- Main frame of a small balancing robot; 5,000 a year. Its front reads as a face.
- Datum: centre of the underside; x right, y rear, z up, in mm.
- On top, at z = 26: a 54 square controller, corner radius 5, and a 50 square circuit board. Four M3 screws from below at (±22, ±22) pull 167 N each, the rear two through standoffs, 4.5 across, that press the board onto the box; board screws at (±18, ±22.7).
- Inside: a soft battery, 40 × 30 × 10, centred at y = 2.4, on a foam pad 2 thick.
- Below: a cradle with two motors, their tops at z = 0, under rubber pads 12 × 4 × 1 at (±18, 0) that are to be squeezed by a quarter; the motors' encoder boards, at x = ±9.6, which rise to z = 0.8 between y = −12.1 and −8.3; 2 mm pegs at (±22, −7.5), M2 screws at (±22, ±12), and wire plugs 10.4 × 3.2 coming up at (±13.5, −15.2).
- Toy-brick pins, 4.8 mm, whose lips spring out 7 mm behind the face: front and rear at x = ±16, z = 4, 12, 20; vertical ones at (±32, ±24).
- Left-wall connectors at y = −14, 0 and 13, just under the rim.
- Tyres turn at x = ±28.1, up to z = 15.5.
- Daily falls.

The box has openings on all four sides and is needed by the thousand, so it is moulded in ABS with a slide for each wall. Walls and floor are 2 mm, with 0.5° of draft. The floor thins to 1 mm over the encoders, 1.25 mm over the motor pads and 0.9 mm under the grooves for the pins' lips.

The pin holes are 4.85 mm. A 1.5 mm groove behind them gives the lips room, and a 1.5 mm wall behind that, up to z = 15.5, keeps long axles off the battery. The top holes pass above it. The ears for the vertical pins start at z = 16.2, above the tyres.

Each M3 head is sunk 1.8 mm into the underside. A boss inside leaves 2.2 mm of plastic under the head, which bears 167 N on 16.4 mm², or 10 MPa. The M2 heads lie sunk in collars, so they can't touch the battery. The wire slots are 12 × 4.8 mm and flared below, so a plug finds its way through. Two round eyes and a slot for a mouth make the face.

CAD program (CadQuery, mm):

```python
"""Base box."""

import math
import cadquery as cq

SIDES = (-1, 1)  # left and right, or front and rear
DRAFT = 0.5
ROOT_R = 0.5  # where a moulded wall meets its floor
LEAD_IN = 0.3  # at the mouths of holes and slots


def lean(height, angle=DRAFT):
    """How far a drafted wall leans in over that height."""
    return height * math.tan(math.radians(angle))


BODY, CORNER_R = 54, 5
BOX_H = 26
STACK_PITCH = 44
BOX_WALL, BOX_EDGE_R = 2, 1.5
BRICK, PIN_D, PIN_SEAT_D, PIN_SEAT = 8, 4.85, 6.2, 0.8  # LEGO Technic grid, pin hole and its counterbore
EAR_X, EAR_Y, EAR_R, EAR_H, EAR_TOP = 4 * BRICK, 3 * BRICK, 3.7, 7.8, 24
EAR_WEB, EAR_POCKET_X, EAR_BEVEL, CORING = 0.9, 25, 1.2, 3
BEAM_X, BEAM_Z, BEAM_W, BEAM_FACE, BEAM_RING_D, BEAM_EDGE_R = 2 * BRICK, 12, 7.6, 28, 7, 0.3
BEAM_BACK, LIP_ROOM = BEAM_FACE - EAR_H + PIN_SEAT, 1.5  # a Technic pin's lip springs out in a groove behind the holes
COLUMN_W, GUARD_WALL, GUARD_H = 8.4, 1.5, 15.5  # a wall behind that groove keeps long pins and axles off the cell
BEAM_L = 2 * BRICK + BEAM_W
EYE_D, EYE_PITCH, EYE_Z = 3.3, 16, 16.8
MOUTH_W, MOUTH_H, MOUTH_BEVEL = 24, 1.1, 0.9
CHIN_W, CHIN_H, CHIN_FACE = 21, 6.7, 28.2
VENTS, VENT_PITCH, VENT_W, VENT_H, VENT_Z, VENT_BEVEL = 13, 3, 1.3, 6.3, 20.4, 0.3
SERVO_NOTCH = (11.2, 8.4)  # passes four JR servo plugs, 2.7 x 7.9 each
STACK_SEAT, STACK_BORE_D, STACK_BOSS_D, STACK_BOSS_H, STACK_CLEAR_D = 1.8, 6.1, 9.2, 2, 3.4
CORNER_RIB = 1.5  # beside each stack screw, under the base board's corner
BOARD_SEAT_REACH = 3  # the seat round each rear stack screw runs on so far ahead of it
BOSS_X = 18
PILOT_D = 1.1
PILOT_L = 3.3
BOSS_Y = 22.7  # 0.7 further out than the stack screws, which leaves the boss a wall at the groove
WIRE_SLOT, WIRE_SLOT_AT, WIRE_SLOT_R, WIRE_SLOT_FLARE = (12, 4.8), (13.5, -15.2), 1.6, 0.8  # passes a ZH plug from below
COLLAR_D, COLLAR_BORE_D, COLLAR_H, CLAMP_SEAT = 6.2, 4.3, 2, 1.5  # each cradle screw's head lies sunk in a collar, out of the cell's reach
RELIEF, RELIEF_AT = (6.8, 19.4, 1), (7.4, -3)  # room over each encoder
MOTOR_PAD_X = 18
MOTOR_PAD_SEAT = (14.6, 5, 0.75)
POST_X, POST_Y = 22, 12
CLAMP_HOLE_D = 2.4
PEG_AT = (POST_X, -7.5)
PEG_D = 2
PEG_PLAY = 0.1
FIT = 0.15
REAR_PORT_Y, FRONT_PORT_Y = 13, -14  # servo header; front port
GROVE = (7.7, 10, 5.2)


def level(z):
    """A level workplane at that height."""
    return cq.Workplane("XY", origin=(0, 0, z))


def side_plane(side, x):
    """An upright plane at x on that side; it looks outward, and its own x runs along the robot's y."""
    return cq.Workplane(cq.Plane(origin=(side * x, 0, 0), xDir=(0, side, 0), normal=(side, 0, 0)))


def face_plane(side, y):
    """An upright plane at y on the front (-1) or the rear (1); it looks outward."""
    return cq.Workplane(cq.Plane(origin=(0, side * y, 0), xDir=(-side, 0, 0), normal=(0, side, 0)))


def rounded(width, height, radius):
    return cq.Sketch().rect(width, height).vertices().fillet(radius)


def grown(size, margin):
    return [length + 2 * margin for length in size[:2]]


def pin_holes():
    """The six pin holes of one face."""
    return [(side * BEAM_X, BEAM_Z + step * BRICK) for side in SIDES for step in (-1, 0, 1)]


def stack_screws():
    return level(0).rarray(STACK_PITCH, STACK_PITCH, 2, 2)


def base_screws():
    return level(BOX_H).rarray(2 * BOSS_X, 2 * BOSS_Y, 2, 2)


def row(x, y):
    """A left and a right place."""
    return [(side * x, y) for side in SIDES]


def post_places(z):
    return level(z).rarray(2 * POST_X, 2 * POST_Y, 2, 2)


inner = BODY - 2 * BOX_WALL
root = BODY / 2 - CORNER_R
ear = (
    level(EAR_TOP)
    .moveTo(root, EAR_Y - EAR_R)
    .lineTo(EAR_X, EAR_Y - EAR_R)
    .threePointArc((EAR_X + EAR_R, EAR_Y), (EAR_X, EAR_Y + EAR_R))
    .lineTo(root + EAR_BEVEL, EAR_Y + EAR_R)
    .lineTo(root, EAR_Y + EAR_R - EAR_BEVEL)
    .close()
    .extrude(-EAR_H, taper=DRAFT)
)
pocket_y = EAR_R - EAR_WEB
pocket_x = EAR_X - math.sqrt(EAR_R**2 - pocket_y**2)
mouth = PIN_D / 2 + 1.2 * lean(EAR_H / 2)
for height, way in ((EAR_TOP, -1), (EAR_TOP - EAR_H, 1)):
    pocket = (
        level(height)
        .moveTo(EAR_POCKET_X, EAR_Y - pocket_y)
        .lineTo(pocket_x, EAR_Y - pocket_y)
        .threePointArc((EAR_X - EAR_R, EAR_Y), (pocket_x, EAR_Y + pocket_y))
        .lineTo(EAR_POCKET_X, EAR_Y + pocket_y)
        .close()
        .extrude(way * CORING, taper=2 * DRAFT)
    )
    hole = level(height).moveTo(EAR_X, EAR_Y).circle(mouth).extrude(way * EAR_H / 2, taper=1.2 * DRAFT)
    pin_seat = level(height).moveTo(EAR_X, EAR_Y).circle(PIN_SEAT_D / 2).extrude(way * PIN_SEAT)
    ear = ear.cut(pocket).cut(hole).cut(pin_seat)
ear = (
    ear.cut(level(EAR_TOP - EAR_H).moveTo(EAR_X + BRICK / 2, EAR_Y).rect(BRICK, BRICK).extrude(PIN_SEAT))
    .mirror("YZ", union=True)
    .mirror("XZ", union=True)
)

# Room for the pins' lips, the counterbore's width, round under the lowest hole
foot = BEAM_Z - BRICK - PIN_SEAT_D / 2
groove = (
    level(BOX_H)
    .moveTo(BEAM_X, BEAM_BACK - LIP_ROOM / 2)
    .rect(*grown((PIN_SEAT_D, LIP_ROOM), lean(BOX_H - foot)))
    .extrude(foot - BOX_H, taper=DRAFT)
    .faces("<Z")
    .edges("|Y")
    .fillet(PIN_SEAT_D / 2 - 0.1)
    .mirror("YZ", union=True)
    .mirror("XZ", union=True)
)

# Tub, widest at the ears' tops
outline = rounded(BODY, BODY, CORNER_R)
box = (
    level(EAR_TOP)
    .placeSketch(outline)
    .extrude(-EAR_TOP, taper=DRAFT)
    .faces("<Z")
    .edges()
    .fillet(BOX_EDGE_R)
    .union(level(EAR_TOP).placeSketch(outline).extrude(BOX_H - EAR_TOP, taper=DRAFT))
    .union(ear)
)

for side in SIDES:
    box = box.union(
        face_plane(side, BEAM_FACE).pushPoints(row(BEAM_X, BEAM_Z)).slot2D(BEAM_L, BEAM_W, 90).extrude(-CORING)
    )
box = box.faces("<Y or >Y").edges().fillet(BEAM_EDGE_R)
chin = (
    cq.Workplane("XY", origin=(0, -CHIN_FACE, 0))
    .box(CHIN_W, CHIN_FACE - inner / 2, CHIN_H, centered=(True, False, False))
    .faces("<Y")
    .edges("not >Z")
    .fillet(1)
)
cavity = (
    level(BOX_H)
    .placeSketch(rounded(inner, inner, CORNER_R - BOX_WALL))
    .extrude(BOX_WALL - BOX_H, taper=DRAFT)
    .faces("<Z")
    .edges()
    .fillet(ROOT_R)
)
box = box.union(chin).cut(cavity)

# In each corner: the column behind the beam, the cell's guard, the board's boss and rib, the stack screw's boss, the cradle screw's collar
wall, column = BODY / 2 - 1, BEAM_BACK - LIP_ROOM / 3
outer = BEAM_X + COLUMN_W / 2
screw = STACK_PITCH / 2
corner = level(BOX_WALL).moveTo(screw, screw).circle(STACK_BOSS_D / 2).extrude(STACK_BOSS_H, taper=DRAFT)
for width, back, top in (
    (COLUMN_W, column, BEAM_Z + BEAM_L / 2),
    (COLUMN_W, BEAM_BACK - LIP_ROOM - GUARD_WALL, GUARD_H),
    (2 * (outer - BOSS_X), column, BOX_H),
):
    corner = corner.union(
        level(BOX_WALL)
        .moveTo(outer - width / 2, (wall + back) / 2)
        .rect(width, wall - back)
        .extrude(top - BOX_WALL, taper=DRAFT)
    )
rib = (
    level(BOX_WALL)
    .moveTo((STACK_PITCH + STACK_CLEAR_D) / 2 + 0.1 + BOX_WALL / 2, screw)
    .rect(BOX_WALL, CORNER_RIB)
    .extrude(BOX_H - BOX_WALL, taper=DRAFT)
)
collar = (
    level(BOX_WALL)
    .moveTo(wall, POST_Y - COLLAR_D / 2)
    .lineTo(wall, POST_Y + COLLAR_D / 2)
    .lineTo(POST_X, POST_Y + COLLAR_D / 2)
    .threePointArc((POST_X - COLLAR_D / 2, POST_Y), (POST_X, POST_Y - COLLAR_D / 2))
    .close()
    .extrude(COLLAR_H, taper=DRAFT)
)
corner = corner.union(rib).union(collar).mirror("YZ", union=True).mirror("XZ", union=True)
box = box.union(corner)

# The rear corners are filled round their stack screws, open to the front: seats for the base board under the standoffs
seat = (
    level(BOX_WALL)
    .polyline(
        [
            (BOSS_X, wall),
            (BOSS_X, BEAM_BACK),
            (screw, BEAM_BACK),
            (screw, screw - BOARD_SEAT_REACH),
            (wall, screw - BOARD_SEAT_REACH),
            (wall, wall - CORNER_R / 2),
            (wall - CORNER_R / 2, wall),
        ]
    )
    .close()
    .extrude(BOX_H - BOX_WALL, taper=DRAFT)
)
opening_w = 2 * (screw - outer) + 2 * lean(BOX_H - BOX_WALL)
opening = (
    level(BOX_H)
    .moveTo(screw, screw - BOARD_SEAT_REACH)
    .slot2D(2 * BOARD_SEAT_REACH + opening_w, opening_w, 90)
    .extrude(BOX_WALL - BOX_H, taper=DRAFT)
)
box = box.union(seat.cut(opening).mirror("YZ", union=True)).cut(groove)

box = (
    box.cut(stack_screws().circle(STACK_BORE_D / 2).extrude(STACK_SEAT, taper=DRAFT))
    .cut(stack_screws().circle(STACK_CLEAR_D / 2).extrude(BOX_WALL + STACK_BOSS_H))
    .cut(base_screws().circle(PILOT_D / 2 + lean(PILOT_L)).extrude(-PILOT_L, taper=2 * DRAFT))
    .cut(base_screws().circle(0.9).extrude(-0.4, taper=45))
)

# Pin holes, and the coring between them
for side in SIDES:
    face = face_plane(side, BEAM_FACE)
    holes = face.pushPoints(pin_holes()).circle(PIN_D / 2).extrude(-EAR_H)
    seats = face_plane(side, BEAM_FACE).pushPoints(pin_holes()).circle(PIN_SEAT_D / 2).extrude(-PIN_SEAT)
    rings = face_plane(side, BEAM_FACE).pushPoints(pin_holes()).circle(BEAM_RING_D / 2).extrude(-CORING)
    coring = (
        face_plane(side, BEAM_FACE)
        .pushPoints(row(BEAM_X, BEAM_Z))
        .rect(BEAM_W - 2 * EAR_WEB, 2 * BRICK)
        .extrude(-CORING)
        .cut(rings)
    )
    box = box.cut(holes).cut(seats).cut(coring)

# Eyes and mouth
eyes = face_plane(-1, BODY / 2).pushPoints(row(EYE_PITCH / 2, EYE_Z)).circle(EYE_D / 2).extrude(-BOX_WALL - 1)
slit = face_plane(-1, BODY / 2).moveTo(0, CHIN_H + MOUTH_H / 2).rect(MOUTH_W, MOUTH_H).extrude(-BOX_WALL - 1)
bevel = MOUTH_BEVEL + lean(EAR_TOP)
lip = (
    cq.Workplane("YZ")
    .polyline(
        [
            (-BODY / 2, CHIN_H + MOUTH_H),
            (-BODY / 2 + bevel, CHIN_H + MOUTH_H),
            (-BODY / 2, CHIN_H + MOUTH_H + bevel),
        ]
    )
    .close()
    .extrude(MOUTH_W / 2, both=True)
)
box = box.cut(eyes).cut(slit).cut(lip)

# Bevelled vents on the right; notches for the servo header and two ports on the left
vent_places = [((i - (VENTS - 1) / 2) * VENT_PITCH, VENT_Z) for i in range(VENTS)]
vents = side_plane(1, BODY / 2).pushPoints(vent_places).slot2D(VENT_H, VENT_W, 90).extrude(-BOX_WALL - 1)
vent_bevels = (
    side_plane(1, BODY / 2)
    .pushPoints(vent_places)
    .slot2D(*grown((VENT_H, VENT_W), VENT_BEVEL), 90)
    .extrude(-2 * VENT_BEVEL, taper=45)
)
servo_notch = (
    side_plane(-1, BODY / 2)
    .moveTo(-REAR_PORT_Y, BOX_H - SERVO_NOTCH[1] / 2)
    .rect(*SERVO_NOTCH)
    .extrude(-BOX_WALL - 1)
)
ports = (
    side_plane(-1, BODY / 2)
    .pushPoints([(0, BOX_H), (-FRONT_PORT_Y, BOX_H)])
    .rect(*grown((GROVE[1], 2 * GROVE[2]), FIT))
    .extrude(-BOX_WALL - 1)
)
box = box.cut(vents).cut(vent_bevels).cut(servo_notch).cut(ports)

# Floor: wire slots, holes for the cradle's pegs and screws, room over the encoders, seats of the motor pads
wire_slot = cq.Workplane("XY", origin=(*WIRE_SLOT_AT, 0)).placeSketch(rounded(*WIRE_SLOT, WIRE_SLOT_R)).extrude(BOX_WALL)
flare = (
    cq.Workplane("XY", origin=(*WIRE_SLOT_AT, 0))
    .placeSketch(rounded(*grown(WIRE_SLOT, WIRE_SLOT_FLARE), WIRE_SLOT_R + WIRE_SLOT_FLARE))
    .extrude(WIRE_SLOT_FLARE + 0.1, taper=45)
)
box = box.cut(wire_slot.mirror("YZ", union=True)).cut(flare.mirror("YZ", union=True))

peg_r = PEG_D / 2 + PEG_PLAY
depth = BOX_WALL + COLLAR_H - CLAMP_SEAT
box = (
    box.cut(level(0).pushPoints(row(*PEG_AT)).circle(peg_r).extrude(BOX_WALL))
    .cut(level(0).pushPoints(row(*PEG_AT)).circle(peg_r + LEAD_IN).extrude(LEAD_IN, taper=45))
    .cut(post_places(0).circle(CLAMP_HOLE_D / 2).extrude(CLAMP_SEAT))
    .cut(post_places(CLAMP_SEAT).circle(CLAMP_HOLE_D / 2 + LEAD_IN).extrude(-LEAD_IN, taper=45))
    .cut(post_places(CLAMP_SEAT + depth).circle(COLLAR_BORE_D / 2 + lean(depth)).extrude(-depth, taper=DRAFT))
    .cut(level(0).pushPoints(row(MOTOR_PAD_X, 0)).rect(*MOTOR_PAD_SEAT[:2]).extrude(MOTOR_PAD_SEAT[2]))
    .cut(level(0).pushPoints(row(*RELIEF_AT)).rect(*RELIEF[:2]).extrude(RELIEF[2]))
)

result = box
```
